Please design the top cover of a robotic mower: 20,000 a year, outdoors, hosed, and the face the customer sees. Datum: ground under the rear axle's middle; x left, y rear, z up, mm.

- Eight hollow chassis towers with 4.6 holes: (±107, -460) top z 143; (±178, -325) z 143; (±181, -205) z 152; (±144.5, -56) z 208.
- A LiDAR head, 46 x 44, centred at z 217, reaches forward to y -429, with 2 mm of foam on its face. The LiDAR's body behind it, 90 wide, runs from y -412 to -360, top z 244. Its bezel, 154 wide, seats at y -420 with screw points (±40, z 193 and 234).
- A dark panel, 114 wide in front and 270 behind, lies in the top. Screw points: (±45, -310), (±40, -155), (±106, -10).
- Below the panel: a lid hump to z 234 at (4, -215), and a 120 x 60 display board at (0, -36), z 217.
- Wheels: top z 222, x 163 to 211. Bumper top: z 108. Rear cover starts at y 14.
- Under the skirt's edge: red strips, glued behind it, from y -470 to -289, then side guards, top z 137, back to y -131.
- Charging contacts at (±30, -476), below z 138: the dock's prongs reach them through the nose.

Sun and a visible face call for ASA, moulded with a 3 mm wall and painted. The skirt leans 7°, so it draws upward. The hood's front, with the bezel's recess, faces forward and needs a slide.

Screws come up through the towers into 9 mm bosses with 3.3 mm pilot holes, so no head shows. The panel lies in a recess whose floor is at z 240 over the hump and drops to 220 behind it.

The LiDAR's head stands out through the front wall, so the cover can't drop straight on. It is lowered 14.5 mm ahead and slid back, and the recess's front wall is thinned to 2 mm on the LiDAR's side. That wall then passes the back of the LiDAR with 0.5 mm to spare, and the hood's front wall passes the foam with 0.6 mm. A 3 mm wall and a slide of 14 mm would leave 0.03 and 0.1 mm, too tight for a moulding. The head's opening is 52 x 48 mm. The one for the display board is a notch 170 mm wide and 86 mm long, from y -72 out through the cover's rear edge, to allow the slide. A lip 4 mm high in front of the board leads rain past it, and an 8 mm hole drains the front of the recess. The wheel arches rise to z 233, 11 mm over the tyres.

The model, in build123d:

```python
"""Cover."""

import math
from build123d import *

HEIGHT = 268
WALL = 3
SKIRT_Z, SKIRT_DRAFT = 109.5, 7
SKIRT_PLAN = [(0, -497, 1000), (134, -487, 60), (199, -410, 95), (203, -323, 600), (201, -40)]
SKIRT_EDGE = [(-470, SKIRT_Z), (-458, 124), (-326, 123), (-307, 139), (-289, 138), (-130, 138)]  # over strip and guard
ARCH_EDGE, ARCH_X = [(-119, 181), (-55, 233), (20, 233)], 150
SLOT = [(76, SKIRT_Z - 5), (61, 137, 4)]
FLANK = [
    (-502, 141, 56, 140, 72, 139, 1, 127, 133, 129, 131, 190, 114, 1),
    (-488, 154, 58, 153, 74, 152, 1, 126, 146, 128, 144, 190, 126, 1),
    (-473, 162, 61, 161, 77, 161, 1, 122, 156, 124, 154, 190, 133, 1),
    (-453, 169, 67, 168, 84, 173, 1, 115, 168, 117, 166, 190, 137, 2),
    (-428, 177, 74, 176, 92, 186, 1, 111, 181, 113, 179, 191, 143, 3),
    (-400, 185, 72, 185, 90, 199, 1, 113, 192, 115, 190, 193, 148, 3),
    (-375, 197, 66, 197, 86, 211, 1, 121, 200, 124, 197, 195, 152, 2),
    (-345, 214, 60, 214, 82, 224, 2, 139, 202, 144, 190, 196, 156, 1),
    (-315, 226, 54, 226, 78, 234, 4, 158, 195, 163, 177, 197, 161, 0),
    (-285, 236, 50, 236, 74, 241, 5, 172, 185, 177, 170, 197, 165, 0),
    (-258, 242, 46, 242, 70, 245, 6, 179, 177, 183, 170, 197, 167, 0),
    (-200, 250, 36, 250, 58, 251, 6, 181, 180, 185, 175, 197, 173, 0),
    (-150, 255, 30, 255, 48, 256, 5, 181, 186, 185, 181, 196, 178, 0),
    (-110, 256, 45, 256, 72, 256, 2, 181, 191, 185, 185, 195, 182, 0),
    (-75, 255, 78, 255, 110, 252, 0, 180, 194, 184, 187, 193, 184, 0),
    (-45, 254, 90, 254, 122, 252, 0, 170, 190, 174, 183, 190, 180, 0),
]
HOOD_FRONT = -422
HOOD = [
    (-427, 256, 74, 254, 9, 81, 188, 5),
    (-385, 262, 76, 260, 13, 87, 206, 8),
    (-350, 268, 78, 265, 16, 93, 219, 10),
    (-300, 274, 74, 272, 14, 99, 228, 11),
    (-230, 280, 57, 279, 10, 92, 236, 9),
    (-170, 282, 39, 281, 8, 78, 243, 6),
    (-115, 283, 20, 282, 6, 54, 252, 4),
]
DECK_Z = 231
SHOULDER_Z = 245
SHOULDER_END = 14
ROOF = [(-299, 257, 3.5), (-134, 251, 3.5), (-76, DECK_Z, 0), (90, DECK_Z, 0)]  # y, crown z, fall over 70 mm to the side
PANEL_PLAN = [(57, -343, 20), (80, -299, 25), (63, -137, 8), (122, -82, 35), (135, -48, 40)]
PANEL_X = PANEL_PLAN[-1][0]
SHOULDER_SECTION = [(204, 150), (203, 240, 4), (198, SHOULDER_Z, 5), (156, SHOULDER_Z, 5), (PANEL_X - 1, DECK_Z - 1)]
SHOULDER_SIDE = [(-157, 150), (-55, SHOULDER_Z + 1, 8)]
SHOULDER_PLAN = [(172, -150), (203.5, -56, 12), (203.5, -1, 6), (187, SHOULDER_END + 1)]
COVER_FILLETS = [([(76, -227, 251)], 4), ([(103, -105, 240)], 4), ([(0, -422, 256), (72, -422, 252), (78, -422, 220)], 1.5)]  # beside the top panel, and round the bezel
RIDGE_EDGES, RIDGE_BLEND = [(192, -88, 214), (145, -64, 237)], 4  # on the shoulder
VALLEY_EDGES, VALLEY_BLEND = [(157, -91, 212)], 14
RIM_BLEND, NOSE_CORNER = 5, 130  # where skirt and flanks meet
BEZEL_BACK = [(77, 182, 13), (73, 240, 20), (70.5, 252, 8)]
BEZEL_SEAT = -420
PANE_W = 44
PANE_H = 42
PANE_Z = 217
COVER_POSTS = [(107, -460, 143, 162), (178, -325, 143, 163), (181, -205, 152, 173), (144.5, -56, 208, 232.5)]  # x, y, top of the tower, end of the hole
TRAY_Z, TRAY_LOW, DRAIN_AT, DRAIN_D = 240, 220, (0, -275), 8
PANEL_SCREWS = [(45, -310, TRAY_Z, 253), (40, -155, TRAY_Z, 249), (106, -10, TRAY_LOW, 228.5)]
BEZEL_SCREWS = [(40, 193), (40, 234)]
DISPLAY_AT = (0, -36, 217)
DISPLAY_SIZE = (120, 60)
COVER_SLIDE = 14.5  # the cover is lowered this far ahead, and slid back over the LiDAR's head
TRAY_FRONT = 2  # the recess's front wall, thinned to pass the back of the LiDAR
BIG = 4.2


def both(half):
    """A symmetric outline from its left half."""
    return [*half, *[(-c[0], *c[1:]) for c in half[::-1] if c[0]]]


def mirrored(places):
    """Each place and its twin on the right side."""
    return [(side * p[0], *p[1:]) for p in places for side in (1, -1) if p[0] or side > 0]


def rect(w, h, r=0, x=0, y=0):
    return [(x + i * w / 2, y + j * h / 2, r) for i, j in ((1, -1), (1, 1), (-1, 1), (-1, -1))]


def outline(corners, grow=0):
    """A closed wire of lines and corner arcs, grown outward."""
    points = [Vector(*c[:2]) for c in corners]
    sense = math.copysign(1, sum(a.cross(b).Z for a, b in zip(points, points[1:] + points[:1])))
    turns = []
    for k, corner in enumerate(corners):
        a, b = (points[k] - points[k - 1]).normalized(), (points[(k + 1) % len(points)] - points[k]).normalized()
        tip = points[k] + (a + b).cross(Vector(0, 0, sense)) * (grow / (1 + a.dot(b)))
        r = max(corner[2] + grow * sense * math.copysign(1, a.cross(b).Z), 0.3) if corner[2:] and corner[2] else 0
        half = math.acos(max(-1, min(1, a.dot(b)))) / 2
        turns.append([tip - a * r * math.tan(half), tip + (b - a).normalized() * r * (1 / math.cos(half) - 1), tip + b * r * math.tan(half)] if r else [tip])
    edges = []
    for turn, following in zip(turns, turns[1:] + turns[:1]):
        edges += [Edge.make_three_point_arc(*turn)] if len(turn) > 1 else []
        edges.append(Edge.make_line(turn[-1], following[0]))
    return Wire(edges)


def tan(angle):
    return math.tan(math.radians(angle))


def prism(corners, z0, z1, draft=1, grow=0, on=Plane.XY):
    """An outline at z0, drawn to z1 and leaning in by its draft."""
    if not draft:
        return Solid.extrude(Face(on.offset(z0) * outline(corners, grow)), on.z_dir * (z1 - z0))
    straight = prism(corners, z0, z1, 0, grow, on)
    sides = [face for face in straight.faces() if abs(face.normal_at().dot(on.z_dir)) < 0.5]
    return straight.draft(sides, on.offset(z0), draft * math.copysign(1, z1 - z0))


def peg(x, y, z0, z1, d, draft=1, on=Plane.XY):
    """A round boss or hole, d across at z0, leaning in toward z1."""
    base = Plane(on.from_local_coords((x, y, z0)), x_dir=on.x_dir, z_dir=on.z_dir * math.copysign(1, z1 - z0))
    return Solid.make_cone(d / 2, d / 2 - abs(z1 - z0) * tan(draft), abs(z1 - z0), base) if draft else Solid.make_cylinder(d / 2, abs(z1 - z0), base)


def across(corners, x0=-300, x1=300, grow=0, draft=0):
    """A side outline (y, z), drawn along x."""
    return prism(corners, x0, x1, draft, grow, Plane.YZ)


def along(corners, y0=-600, y1=200, grow=0, draft=0):
    """A front outline (x, z), drawn along y."""
    return prism(corners, -y0, -y1, draft, grow, Plane.XZ)


def boss(x, y, root, top, screw, on=Plane.XY):
    return peg(x, y, top, root, 2.15 * screw, -0.7, on)


def pilot(x, y, mouth, end, screw, on=Plane.XY):
    return peg(x, y, mouth, end, 0.79 * screw, 0.6, on)


def common(first, *others):
    for other in others:
        first = first.intersect(other).solids()[0]
    return first


def evenly(rows, count):
    """Rows at even steps of y, on curves that pass through the given ones and never overshoot them."""
    steps = [b[0] - a[0] for a, b in zip(rows, rows[1:])]
    rates = [[(v - u) / h for u, v in zip(a, b)] for a, b, h in zip(rows, rows[1:], steps)]
    slopes = [rates[0], *([2 * p * q / (p + q) if p * q > 0 else 0 for p, q in zip(a, b)] for a, b in zip(rates, rates[1:])), rates[-1]]
    for i in range(count):
        y = rows[0][0] + i * sum(steps) / (count - 1)
        k = max(j for j in range(len(steps)) if rows[j][0] <= y)
        t, h = (y - rows[k][0]) / steps[k], steps[k]
        yield [(1 + 2 * t) * (1 - t) ** 2 * a + t * (1 - t) ** 2 * h * p + t * t * (3 - 2 * t) * b + t * t * (t - 1) * h * q for a, b, p, q in zip(rows[k], rows[k + 1], slopes[k], slopes[k + 1])]


def section(y, crown, curves, floor):
    """A symmetric section at y: a crowned top, Bezier curves down the left side, and a flat floor."""
    x, z = curves[0][0].X, curves[0][0].Y
    foot = Vector(curves[-1][-1].X, floor)
    left = [*curves, [curves[-1][-1], foot]]
    right = [[Vector(-p.X, p.Y) for p in curve[::-1]] for curve in left[::-1]]
    spans = [[Vector(-x, z), Vector(0, 2 * crown - z), Vector(x, z)], *left, [foot, right[0][0]], *right]
    spans = [[Vector(p.X, y, p.Y) for p in span] for span in spans]
    return Wire([Edge.make_bezier(*span) if len(span) > 2 else Edge.make_line(*span) for span in spans])


def bowed(a, b, bulge):
    """The middle control point of a curve from a to b that bulges upward."""
    return (a + b) / 2 + Vector(0, 0, 1).cross((b - a).normalized()) * 2 * bulge


def toward(a, b, distance):
    return a + (b - a).normalized() * distance


def edges_near(body, places):
    """The edge of the body whose middle lies nearest to each place, and to its twin."""
    return [min(body.edges(), key=lambda edge: (edge @ 0.5 - Vector(place)).length) for place in mirrored(places)]


def blend(body, edges, r):
    """A sliver that rounds a run of edges between free faces: cut from a ridge, or with r < 0 added in a valley."""
    run, sections, way = Wire(edges), [], math.copysign(1, r)
    count, lift = max(6, round(run.length / 11)), 0.03 * abs(r)
    for k in range(count + 1):
        share = (1.5 + (run.length - 3) * k / count) / run.length
        point = run @ share
        edge = min(edges, key=lambda edge: edge.distance_to(point))
        a, b = (face.normal_at(point) * way for face in body.faces() if edge in face.edges())
        a, b = (a, b) if a.cross(b).dot(run % share) > 0 else (b, a)
        reach, out = abs(r) * tan(a.get_angle(b) / 2), (a + b).normalized()
        start, end = (point + (n * n.dot(other) - other).normalized() * reach + n * lift for n, other in ((a, b), (b, a)))
        top = point + out * 0.6 * abs(r)
        sections.append(Wire([Edge.make_bezier(start, point + out * lift / 2, end), Edge.make_line(end, top), Edge.make_line(top, start)]))
    return Solid.make_loft(sections)


def flank(t):
    sections = []
    for y, crown, *row in evenly(FLANK, 28):
        sink = Vector(-0.65 * t, -0.88 * t)
        valley, ridge, crest, foot, rim = (Vector(*row[k:k + 2]) + sink for k in (0, 2, 5, 7, 9))
        bow, scoop = bowed(ridge, crest, row[4]), bowed(foot, rim, row[11])
        lip, reach = min(3, (foot - crest).length / 3), (ridge.X - valley.X) / 2.5
        over, under = toward(crest, bow, lip), toward(crest, foot, lip)
        curves = [[valley, valley + (reach, 0), toward(ridge, bow, -reach), ridge], [ridge, bow, over], [over, crest, under], [under, foot], [foot, scoop, toward(rim, scoop, -14)]]
        sections.append(section(y + 0.4 * t, crown + sink.Y, curves, 90 - t))
    return Solid.make_loft(sections)


def hood_front(t, z):
    """y of the hood's front wall, which is thicker by the bezel's seat."""
    return HOOD_FRONT + t * (WALL + BEZEL_SEAT - HOOD_FRONT) / WALL + (z - PANE_Z) * tan(0.7)


def hood(t):
    sections = []
    for y, crown, top_x, top_z, blend, foot_x, foot_z, flare in evenly(HOOD, 12):
        top, foot = Vector(top_x - 0.9 * t, top_z - t), Vector(foot_x - 0.9 * t, foot_z - 0.6 * t)
        start, end = toward(top, Vector(0, 2 * crown - top_z - t), blend), toward(top, foot, blend)
        knee, toe = toward(foot, top, flare), foot + Vector(0.8, -0.6) * (flare + 3)
        sections.append(section(y - 0.3 * t, crown - t, [[start, top, end], [end, knee], [knee, foot, toe]], 150 - t))
    return common(Solid.make_loft(sections), across([(hood_front(t, 140), 140), (0, 140), (0, 300), (hood_front(t, 300), 300)]))


def roof(rows, t, floor=80):
    """All that lies under the crowned top of spine and deck."""
    reach = 230
    return Solid.make_loft([section(y, z - t, [[Vector(reach, z - t - fall * (reach / 70) ** 2), Vector(reach, floor + 1)]], floor) for y, z, fall in rows], ruled=True)


def skirt(t):
    low = SKIRT_Z - 9 - t
    return prism(both(SKIRT_PLAN), low, 290, SKIRT_DRAFT, (SKIRT_Z - low) * tan(SKIRT_DRAFT) - t)


def shoulders(t):
    side = [*SHOULDER_SIDE, (60, SHOULDER_Z + 1), (60, 150)]
    plan = both([*SHOULDER_PLAN, (SHOULDER_PLAN[-1][0], 50)])
    return common(along(both(SHOULDER_SECTION), grow=-t), across(side, grow=-t), prism(plan, 260, 140, -1, -t - 1.2))


def cover_body(t):
    with BuildPart() as body:
        add([flank(t), hood(t)])
        add(common(roof([(-520, 303, 2), (-351, HEIGHT - 0.5, 2), *ROOF], t - 0.5), skirt(t)), mode=Mode.INTERSECT)
        add(shoulders(t))
    return body.part


def cover_skin():
    """The outside, with the blends that its wall is thick enough for."""
    wall = skirt(0).shell()
    with BuildPart() as skin:
        add(cover_body(0))
        for places, r in COVER_FILLETS:
            fillet(edges_near(skin.part, places), r)
        rim = [edge for edge in skin.edges() if min((edge @ 0).Z, (edge @ 1).Z) > SLOT[1][1] and (edge @ 0.5).Y < ARCH_EDGE[0][0] and wall.distance_to(edge @ 0.5) < 0.01]
        runs = [[edge for edge in rim if ((edge @ 0.5).X > NOSE_CORNER) - ((edge @ 0.5).X < -NOSE_CORNER) == side] for side in (-1, 0, 1)]
        ridges = [*[blend(skin.part, run, RIM_BLEND) for run in runs], *[blend(skin.part, [edge], RIDGE_BLEND) for edge in edges_near(skin.part, RIDGE_EDGES)]]
        add([blend(skin.part, [edge], -VALLEY_BLEND) for edge in edges_near(skin.part, VALLEY_EDGES)])
        add(ridges, mode=Mode.SUBTRACT)
    return skin.part


def panel_plan(end, trim=0):
    """The panel's outline, with its front edge moved back by the trim."""
    (x, front, r), *rest = PANEL_PLAN
    return both([(x, front + trim, r), *rest, (PANEL_X, end)])


def tray(t):
    """The recess that takes the top panel."""
    floor = [(-400, TRAY_Z), (-138, TRAY_Z), (-80, TRAY_LOW), (90, TRAY_LOW), (90, 290), (-400, 290)]
    return common(prism(panel_plan(80, t * (1 - TRAY_FRONT / WALL)), 280, 200, 1, t + 0.6), across(floor, grow=t))


def under_cover(lift=0):
    """All that lies under the cover's lower edge."""
    arch_front, arch_end = ARCH_EDGE[0], ARCH_EDGE[-1][0]
    low = [(-600, 0), (-600, SKIRT_Z), *SKIRT_EDGE, arch_front, (-100, 190), (100, 190), (100, 0)]
    arch = [(arch_front[0], 150), *ARCH_EDGE, (arch_end, 150)]
    return [across(low, grow=lift), across(arch, ARCH_X, 300, lift), across(arch, -300, -ARCH_X, lift), along(both(SLOT), -600, -470, lift)]


def hood_holes(front):
    """The LiDAR's opening and the holes of the bezel's screws."""
    back = BEZEL_SEAT + WALL + 1.5
    return [along(rect(PANE_W + 8, PANE_H + 6, 4, 0, PANE_Z), front, back, draft=1), *[peg(x, z, -front, -back, 3.3, 0, Plane.XZ) for x, z in mirrored(BEZEL_SCREWS)]]


DISPLAY_OPENING = (DISPLAY_SIZE[0] + 50, DISPLAY_SIZE[1] + 12 + 2 * COVER_SLIDE, 6, 0, DISPLAY_AT[1] + COVER_SLIDE)

posts = mirrored(COVER_POSTS)
with BuildPart() as room:
    add(cover_body(WALL))
    add([tray(WALL), *[boss(x, y, end + 12, z, BIG) for x, y, z, end in posts]], mode=Mode.SUBTRACT)
with BuildPart() as cover:
    add(cover_skin())
    add(room.part, mode=Mode.SUBTRACT)
    add([tray(0), *under_cover(), across(rect(100, 300, 0, SHOULDER_END + 50, 200))], mode=Mode.SUBTRACT)
    add(prism(rect(DISPLAY_OPENING[0] + 5, 30, 8, 0, DISPLAY_OPENING[4] - DISPLAY_OPENING[1] / 2 + 12.5), TRAY_LOW - 1, TRAY_LOW + 4))  # leads rain past the display
    add([
        along(both(BEZEL_BACK), BEZEL_SEAT, HOOD_FRONT - 2, 0.2, -1), *hood_holes(HOOD_FRONT - 2),
        prism(rect(*DISPLAY_OPENING), TRAY_LOW - 5, TRAY_LOW + 5, -1),  # for the display board
        *[peg(x, y, z - 5, z + 1, 3.3, 0) for x, y, z, _ in mirrored(PANEL_SCREWS)],
        *[pilot(x, y, z, end, BIG) for x, y, z, end in posts], peg(*DRAIN_AT, TRAY_Z - 5, TRAY_Z + 1, DRAIN_D, 0),
    ], mode=Mode.SUBTRACT)

result = cover.part
```
